We need the right-hand wall of a benchtop instrument's housing. It closes the end of a hood folded from 1.5 mm stainless 304, which butts against the wall's inner face and is welded to it.

The hood's outer profile, as (y,z) in mm with y back from the spindle axis and z up from the bench: (125,160) with outside radius 3, (-134,160) radius 15, (-201,44) radius 8, (-187.1,20) radius 3. The wall also closes the straight back edge at y 125 and the bottom at z 20.

One M5 button-head screw passes through at (41,127) into a nut on a folded wing behind, whose place varies by some 0.7 mm. People lift the 12 kg machine by its sides, so allow 60 N here. The corner is in full view, gets wiped with isopropanol, and should feel round with no visible seam. Build rate: 300 a year.

The hood's profile gives the outline, so what is left to choose is the sheet and the edge. I use 304, the same as the hood, so that the weld and the polish match and isopropanol does no harm.

The thickness comes from the corner. A rounded edge needs metal to round: 3 mm sheet takes a 2.8 mm radius and keeps 0.2 mm of square edge at the inner face, where the hood joins. The hood's own 1.5 mm would allow only half that radius. At 3 mm the wall also stays flat under a 60 N grip without a fold.

The blank is laser cut flat, with no bends. Its outer edge is ground round, and the wall is polished together with the welded housing. The screw hole is 6.5 mm, which gives an M5 screw 0.75 mm of play all round for the folded wing behind, and the button head still covers it.

The model, in build123d:

```python
"""Right side. Lies flat, with its outer face up."""

from math import radians, tan
from build123d import *

COARSE_M5 = 6.5
FLOOR_Z, NOSE_Z, DECK_Z = 20, 44, 160
BACK_Y, BROW_Y = 125, -134
SLOPE = 60
NOSE_Y = BROW_Y - (DECK_Z - NOSE_Z) / tan(radians(SLOPE))
CHIN_Y = NOSE_Y + (NOSE_Z - FLOOR_Z) / tan(radians(SLOPE))
SIDE_T = 3
BROW_R, NOSE_R, FOLD_R = 15, 8, 3  # outside radii
SEAM_R = 2.8  # the dressed corner weld
SIDE_SCREW_Y, SIDE_SCREW_Z = 41, 127
UP = (0, 0, 1)


def outline(corners, plane=Plane.XY):
    """A polygon of corners (u, v) or (u, v, radius)."""
    with BuildSketch(plane) as sketch:
        with BuildLine():
            Polyline([corner[:2] for corner in corners], close=True)
        make_face()
        for u, v, radius in (corner for corner in corners if len(corner) == 3):
            fillet(sketch.vertices().sort_by_distance((u, v, 0))[0], radius)
    return sketch.sketch


HOUSING_PROFILE = [(BACK_Y, DECK_Z, FOLD_R), (BROW_Y, DECK_Z, BROW_R), (NOSE_Y, NOSE_Z, NOSE_R), (CHIN_Y, FLOOR_Z, FOLD_R)]

with BuildPart() as side:
    extrude(outline([*HOUSING_PROFILE, (BACK_Y, FLOOR_Z, FOLD_R)]), SIDE_T, dir=UP)
    fillet(side.edges().group_by(Axis.Z)[-1], SEAM_R)
    with Locations((SIDE_SCREW_Y, SIDE_SCREW_Z)):
        Hole(COARSE_M5 / 2)

result = side.part
```
